- Insulates one coil side from a servomotor's core and from the next coil; 24 in each motor, 240,000 a year.
- Datum: motor axis and the tooth's centre line.
- Core: tooth flank 3.4 from the centre line, flat from 23 to 33.3 from the axis; there it meets the yoke wall at a right angle, with a 0.6 mm root radius. The stack is 58 long.
- The neighbouring coil begins at a plane through the axis, 15° from the centre line. It may belong to another phase.
- Coil side: from 23.7 to 32.7 from the axis and up to 3.6 thick, wound in place after the liner is fitted.
- Insulators at the stack's ends leave 2.9 mm of height for the liner.
- Supply up to 480 V; at least 3 mm from wire to core round the liner's end.
- Later buried in resin. Thermistors trip at 155 °C.

Thin film takes the least room from the copper, so the liner is aramid-faced PET, 0.2 mm thick in all, cut on a steel-rule die and folded four times over a hot form. Life near the trip temperature decides the film: plain PET is class B, good for 130 °C, and the thermistors let the winding run 25 °C hotter. The aramid-faced film is class F, good for 155 °C. That leaves nothing above the trip temperature, so a heat run still has to confirm that the winding stays within it.

The length is 63.6 mm, which lets 2.8 mm stand out at each end of the stack. With the film's own 0.2 mm, the path from wire to core is 3 mm, and it fits the 2.9 mm left by the insulators.

The film lies against the tooth and the yoke, its outer fold radius matching the 0.6 mm root. Two flaps stay open for winding and are then closed over the coil: a long one from the yoke side, and a short one that lies under its inner 2.5 mm. With each coil side wrapped, two layers part neighbouring phases.

The part in FreeCAD (millimetres):

```python
"""Slot liner. x = 0 is 23 from the motor's axis, y = 0 is the tooth's flank, 3.4 from its centre line, and z = 0 is the middle of the stack."""

import math
import FreeCAD as App
import Part
from FreeCAD import Vector

TEETH = 12
STACK_L = 58
TOOTH_W = 6.8
SLOT_IN = 23
SLOT_OUT = 33.3
LINER_T, LINER_R, FLAP_PLAY, FLAP_LAP = 0.2, 0.6, 0.02, 2.5  # the film's thickness includes its aramid faces
LINER_STAND = 2.8  # beyond each end of the stack: 3 from wire to core, round the liner's end
LINER_L = STACK_L + 2 * LINER_STAND


def lean(depth, degrees):
    return depth * math.tan(math.radians(degrees))


def liner_path():
    """The middle of the film: short flap, shoe, tooth (its face is y = 0), yoke, long flap."""
    half, near, far = 180 / TEETH, LINER_T / 2, SLOT_OUT - SLOT_IN - LINER_T / 2

    def flap(x, layer):
        return Vector(x, lean(SLOT_IN + x, half) - TOOTH_W / 2 - (layer * (LINER_T + FLAP_PLAY) - LINER_T / 2) / math.cos(math.radians(half)), 0)

    return [flap(FLAP_LAP, 2), flap(near, 2), Vector(near, near, 0), Vector(far, near, 0), flap(far, 1), flap(0, 1)]


def left_of(direction):
    return Vector(-direction.y, direction.x, 0)


def film_side(path, offset):
    """The edges of one side of the film, offset to the left of its middle. Every bend turns left."""
    bend_r = LINER_R - LINER_T / 2
    side_r = bend_r - offset
    edges = []
    start = path[0] + left_of((path[1] - path[0]).normalize()) * offset
    for before, corner, after in zip(path, path[1:], path[2:]):
        into = (corner - before).normalize()
        out = (after - corner).normalize()
        setback = bend_r * math.tan(into.getAngle(out) / 2)
        centre = corner - into * setback + left_of(into) * bend_r
        bend_start = centre - left_of(into) * side_r
        bend_middle = centre + (corner - centre).normalize() * side_r
        bend_end = centre - left_of(out) * side_r
        edges.append(Part.makeLine(start, bend_start))
        edges.append(Part.Arc(bend_start, bend_middle, bend_end).toShape())
        start = bend_end
    end = path[-1] + left_of((path[-1] - path[-2]).normalize()) * offset
    edges.append(Part.makeLine(start, end))
    return edges


def make_slot_liner():
    path = liner_path()
    outer = film_side(path, -LINER_T / 2)
    inner = film_side(path, LINER_T / 2)
    long_end = Part.makeLine(outer[-1].Vertexes[-1].Point, inner[-1].Vertexes[-1].Point)
    short_end = Part.makeLine(inner[0].Vertexes[0].Point, outer[0].Vertexes[0].Point)
    profile = Part.Face(Part.Wire(outer + [long_end] + inner[::-1] + [short_end]))
    profile.translate(Vector(0, 0, -LINER_L / 2))
    return profile.extrude(Vector(0, 0, LINER_L))


result = make_slot_liner()
Part.show(result)
```
